Background: a robot training bench has a deck of nine equal planks laid side by side, 1,440 mm in all. Three of them have a cable hole; this is the plain one, of which each bench has six (360 a year).

Requirements:
- It lies across two side rails, 40 mm wide, whose middle lines are 1,460 mm apart. Their top is at 860 mm, and the deck's at 900 mm.
- M6 screws come up through the rails and cross members, 20 or 60 mm to either side of the plank's middle line.
- A 3 mm strip is bonded over each end; with both strips the deck is 1,500 mm wide.
- Stations are bolted on top with M6 nuts 7.8 mm wide, and moved often, in steps of 40 mm.
- A person may lean 600 N on its middle; sag below 3 mm.

Nuts above and below, at a 40 mm pitch, describe a slotted profile. I use 6063, 160 x 40 mm, with four 8.2 mm slots on each broad face and one in each edge. The lower slots lie 20 and 60 mm from the middle line, just where the frame's screws arrive, so the plank needs no drilling. It is only sawn, to 1,494 mm, which leaves 3 mm at each end for the strips.

Solid plate of that height would be far too heavy. Here the metal stands in the two faces and in the webs between the hollows, and gives about 390,000 mm⁴. The sag is then 600 x 1,460³ / (48 x 70,000 x 390,000) = 1.4 mm. The outer corners have a radius of only 1.5 mm, so that neighbouring planks meet with a narrow groove.

The model, in FreeCAD:

```python
"""Deck plank. It lies along z from one sawn end, with y up: its middle line is at x = 0, the deck's top at y = 20 and the rails' top at y = -20."""

import FreeCAD as App
import Part
from FreeCAD import Vector

UP = Vector(0, 0, 1)

WIDTH = 1500
CELL, HALF = 40, 20
SLOT, LIP, CHAMBER, SLOT_FLOOR, CORE = 8.2, 4.5, 20, 7, 6.8
END_STRIP_T = 3
PLANK_LENGTH = WIDTH - 2 * END_STRIP_T


def polygon(points):
    points = [Vector(x, y, 0) for x, y in points]
    return Part.Face(Part.makePolygon(points + points[:1]))


def rounded_rectangle(width, height, radius):
    x, y = width / 2 - radius, height / 2 - radius
    centres = [(x, y), (-x, y), (-x, -y), (x, -y)]
    arcs = [Part.makeCircle(radius, Vector(u, v, 0), UP, 90 * i, 90 * (i + 1)) for i, (u, v) in enumerate(centres)]
    edges = []
    for i, arc in enumerate(arcs):
        edges += [Part.makeLine(arcs[i - 1].Vertexes[-1].Point, arc.Vertexes[0].Point), arc]
    return Part.Face(Part.Wire(edges))


def slot_outline():
    neck = [(SLOT / 2, HALF - LIP), (SLOT / 2, HALF + 1)]
    side = [(5.2, SLOT_FLOOR), (CHAMBER / 2, 11.8), (CHAMBER / 2, HALF - LIP), *neck]
    return side + [(-x, y) for x, y in side[::-1]]


def profile_section(cells=1, corner=4):
    middles = [CELL * (k - (cells - 1) / 2) for k in range(cells)]
    cuts = []
    slot = polygon(slot_outline())
    for x, angle in [(x, a) for x in middles for a in (0, 180)] + [(middles[0], 90), (middles[-1], 270)]:
        cuts.append(slot.rotated(Vector(0, 0, 0), UP, angle).translated(Vector(x, 0, 0)))
    for x in middles:
        cuts.append(Part.Face(Part.Wire(Part.makeCircle(CORE / 2, Vector(x, 0, 0)))))
    pocket = rounded_rectangle(5, 5, 1.5)
    for sx in (-1, 1):
        for sy in (-1, 1):
            cuts.append(pocket.translated(Vector(sx * (CELL * cells - 10) / 2, sy * (CELL - 10) / 2, 0)))
    side = [(7.5, -17.5), (7.5, -10), (13, -4.5), (13, 4.5), (7.5, 10), (7.5, 17.5)]
    chamber = polygon(side + [(-u, v) for u, v in side[::-1]])
    for x in middles[1:]:
        cuts.append(chamber.translated(Vector(x - HALF, 0, 0)))
    return rounded_rectangle(CELL * cells, CELL, corner).cut(cuts).Faces[0]


section = profile_section(cells=4, corner=1.5)
result = section.extrude(Vector(0, 0, PLANK_LENGTH))
Part.show(result)
```
